Glass cells are dropped into a plastic holder from above and must always stand against the same wall of their pocket. A spring on the opposite side has to push them there.

Datum: centre of the fixing screw, on the underside of its 6 mm boss.
- Screw: 2.9 mm, head 5.5 mm, from below
- Cell face: upright, 9.6 mm from the screw's axis, running past from above the boss to 23 mm below it
- Push on the cell: 1.5 to 4 N
- The cell must slide in and out without catching or being scratched.
- Slot in the pocket's wall: 10 mm wide at its lower end, 29 mm below the datum, narrowing evenly to 7 mm at its top, 1 mm below the datum
- Splashed with water and 70% ethanol, and rinsed with the holder

Five are used in each instrument, 15,000 a year.

At 15,000 a year a progressive die pays: it pierces, bends and cuts off a finished leaf from strip. Hard stainless 301 gives spring and resists rinsing.

The leaf is 0.3 mm thick and 6 mm wide, with a 3 mm screw hole in an 8 mm foot. From the foot an 11 mm leg runs down at 70° toward the cell, so an entering cell pushes it gently aside. A rounded knee bears on the glass. The 3 mm tip turns away again, so nothing catches on the way out. Inside bend radii are 1.8 mm, six thicknesses.

In its fitted shape the knee lies 0.3 mm past the cell's face. The die sets the leg 4° further toward the cell, so a cell moves the knee about 1.1 mm. With 14.6 mm free beyond the screw head, 3 x 193,000 x 0.0135 x 1.1 / 14.6³ gives about 2.8 N. Bending stress is then about 450 MPa, well within hard 301.

CAD program (CadQuery, mm):

```python
"""Cell spring. Its foot lies under z = 0; the knee bears on the cell."""

from math import cos, radians, sin
import cadquery as cq

LEAF_T = 0.3
LEAF_W = 6
LEAF_R = 1.8
LEAF_RUNS, LEAF_BENDS, LEAF_HOLE = (8, 11, 3), (70, 35), 4


def step(point, angle, length):
    """Point a length away, at an angle in degrees below +x."""
    a = radians(angle)
    return point[0] + length * cos(a), point[1] - length * sin(a)


(foot, leg, tip), (down, back) = LEAF_RUNS, LEAF_BENDS
outer = LEAF_R + LEAF_T
turn = down + back

# Bend centres, and the same offset line carried on to the end of the tip
hip = (foot - LEAF_HOLE, -outer)
knee = step(hip, down, leg)
end = step(knee, turn, tip)

result = (
    cq.Workplane("XZ")
    .moveTo(-LEAF_HOLE, 0)
    .lineTo(foot - LEAF_HOLE, 0)
    .threePointArc(step(hip, down / 2 - 90, outer), step(hip, down - 90, outer))
    .lineTo(*step(knee, down - 90, outer))
    .threePointArc(step(knee, down + back / 2 - 90, outer), step(knee, turn - 90, outer))
    .lineTo(*step(end, turn - 90, outer))
    .lineTo(*step(end, turn - 90, LEAF_R))
    .lineTo(*step(knee, turn - 90, LEAF_R))
    .threePointArc(step(knee, down + back / 2 - 90, LEAF_R), step(knee, down - 90, LEAF_R))
    .lineTo(*step(hip, down - 90, LEAF_R))
    .threePointArc(step(hip, down / 2 - 90, LEAF_R), (foot - LEAF_HOLE, -LEAF_T))
    .lineTo(-LEAF_HOLE, -LEAF_T)
    .close()
    .extrude(LEAF_W / 2, both=True)
    .cut(cq.Workplane("XY").circle(3 / 2).extrude(1, both=True))
)
```
